We need 400,000 small feet a year for a 170 g drone, one under each of its four legs. They should stop it sliding on a smooth table and take the click out of a landing.

The leg ends in a flat face, 5.2 mm along the arm and 8.4 mm across. Its corners have a radius of 2.4 mm on the outer side and 1.6 mm on the inner side. The leg can be given a recess up to 0.6 mm deep to suit your part, as long as a rim of at least 0.8 mm is left all round. A hard landing puts 4 N straight up into each leg; sliding pushes the foot sideways. Floors will be dusty, and sometimes damp.

A flat piece is enough here, so I cut it from self-adhesive rubber sheet. That needs no mould, and the adhesive arrives on the part.

The sheet is 1.0 mm thick. Half of that sits in a 0.5 mm recess, whose rim takes the sideways push that would otherwise peel the adhesive. The other half stands proud and touches the floor.

The outline follows the leg's end, 1 mm inside it: 3.2 x 6.4 mm, with corners of 1.4 mm on the outer side and 0.6 mm on the inner. The unequal corners also show which way round it goes. At 4 N the pressure is 4 / (3.2 x 6.4) = 0.2 MPa, which is light for rubber.

The model, in FreeCAD:

```python
"""Foot pad. x runs outward along the arm from the rotor's axis; z = 0 is the floor, and the adhesive is on top."""

import FreeCAD as App
import Part
from FreeCAD import Vector

LEG_FOOT = (5.3, 10.5, 4.2, 2.4)
LEG_INNER = 1.6
PAD = 1.0
PAD_RIM = 1.0


def upright_edges(shape, x):
    """The vertical edges of shape at x."""
    return [e for e in shape.Edges if e.BoundBox.ZLength > PAD / 2 and abs(e.CenterOfMass.x - x) < 1e-4]


inner, outer, half, r = LEG_FOOT[0] + PAD_RIM, LEG_FOOT[1] - PAD_RIM, LEG_FOOT[2] - PAD_RIM, LEG_FOOT[3] - PAD_RIM

pad = Part.makeBox(outer - inner, 2 * half, PAD, Vector(inner, -half, 0))
pad = pad.makeFillet(r, upright_edges(pad, outer))
pad = pad.makeFillet(LEG_INNER - PAD_RIM, upright_edges(pad, inner))

result = pad
Part.show(result)
```
